Two of these connect a toy's solar panel to its motor leads, so 200,000 are needed a year. Each carries 80 mA at 2 V. It sits on a plastic boss in a channel 3.8 mm wide, and the panel's pad lies 1.8 mm above that seat. Lengths run from the axis of a screw that comes up through the boss: the channel's front wall is 2.9 mm ahead, and the pad reaches from 2.2 mm ahead to 5.8 mm behind. The screw's point is 1.3 mm across at the seat and stands 0.9 mm above it; it has to keep the piece from sliding. A lead 0.7 mm thick is soldered on at the factory, behind the boss. A child then fits the piece by hand, and contact must survive panel play and outdoor air.

The panel can move a little, so a flat tab under a screw would lose contact. I fold the strip back over itself to make a spring leaf. When free, the leaf stands about 0.65 mm higher than when fitted, and it should press with about 1 N.

The strip is phosphor bronze, 0.2 mm thick and 3.4 mm wide. Bending at the fold is 6 x 1 x 5.9/(3.4 x 0.2²) = 260 MPa, which spring-temper bronze can hold. Stamping and folding suit the number, and tin helps both solder and contact.

The leaf is 5.4 mm long and its end turns down, so a smooth crest meets the pad. A 1.3 mm hole in the base fits the screw's point, and the leaf passes above the point without touching.

Behind the base, a tail 1.6 mm wide and 3.2 mm long takes the lead. Being narrow, it carries less solder heat into the spring.

The part in FreeCAD (millimetres):

```python
"""Contact tab."""

import FreeCAD as App
import Part
from FreeCAD import Vector
from math import asin, cos, degrees, radians, sin

TAB_W, TAB_T, TAB_R, TAB_H, TAB_HOLE = 3.4, 0.2, 0.4, 1.8, 1.3
FOLD_Y, TAIL_Y, TAIL_L, TAIL_W = -2.1, 4.6, 3.2, 1.6
LEAF_L = 5.4
LEAF_END = 0.6
LEAF_END_ANGLE = 35
LEAF_ANGLE = degrees(asin((TAB_H - 2 * (TAB_R + TAB_T)) / LEAF_L))


def polar(length, angle):
    """A vector in the YZ plane, at an angle from Y."""
    return Vector(0, length * cos(radians(angle)), length * sin(radians(angle)))


def strip_side(radius):
    """One side of the bent strip, from the tail to the tip of the leaf: its edges and its two ends."""
    centre = Vector(-TAB_W / 2, FOLD_Y, TAB_R + TAB_T)
    crest = centre + polar(LEAF_L, LEAF_ANGLE)
    start = 90 + LEAF_ANGLE
    end = start - LEAF_END_ANGLE

    tail = Vector(-TAB_W / 2, TAIL_Y + TAIL_L, centre.z - radius)
    fold = [centre + polar(radius, a) for a in (270, 180, start)]
    bend = [crest + polar(radius, a) for a in (start, (start + end) / 2, end)]
    tip = bend[2] + polar(LEAF_END, LEAF_ANGLE - LEAF_END_ANGLE)
    edges = [
        Part.LineSegment(tail, fold[0]).toShape(),
        Part.Arc(*fold).toShape(),
        Part.LineSegment(fold[2], bend[0]).toShape(),
        Part.Arc(*bend).toShape(),
        Part.LineSegment(bend[2], tip).toShape(),
    ]
    return edges, tail, tip


def tab_corners(front):
    """The corners (x, y) of a tab seen from above, from that y to the end of its tail."""
    half = [(TAB_W / 2, front), (TAB_W / 2, TAIL_Y), (TAIL_W / 2, TAIL_Y), (TAIL_W / 2, TAIL_Y + TAIL_L)]
    return [Vector(way * x, y, 0) for way in (1, -1) for x, y in half[::way]]


def make_contact_tab():
    """A spring contact, drawn as it sits under the panel."""
    outer, outer_tail, outer_tip = strip_side(TAB_R + TAB_T)
    inner, inner_tail, inner_tip = strip_side(TAB_R)
    tip = Part.LineSegment(outer_tip, inner_tip).toShape()
    tail = Part.LineSegment(inner_tail, outer_tail).toShape()
    profile = Part.Wire(outer + [tip] + inner[::-1] + [tail])
    tab = Part.Face(profile).extrude(Vector(TAB_W, 0, 0))

    # The tail that the lead is soldered to, and the hole for the screw's point
    corners = tab_corners(2 * FOLD_Y)
    plan = Part.Face(Part.makePolygon(corners + corners[:1])).extrude(Vector(0, 0, 2 * TAB_H))
    plan = plan.makeFillet(TAB_T, [e for e in plan.Edges if e.BoundBox.ZLength > TAB_H])
    tab = tab.common(plan)
    tab = tab.cut(Part.makeCylinder(TAB_HOLE / 2, TAB_T))
    return tab.removeSplitter()


result = make_contact_tab()
Part.show(result)
```
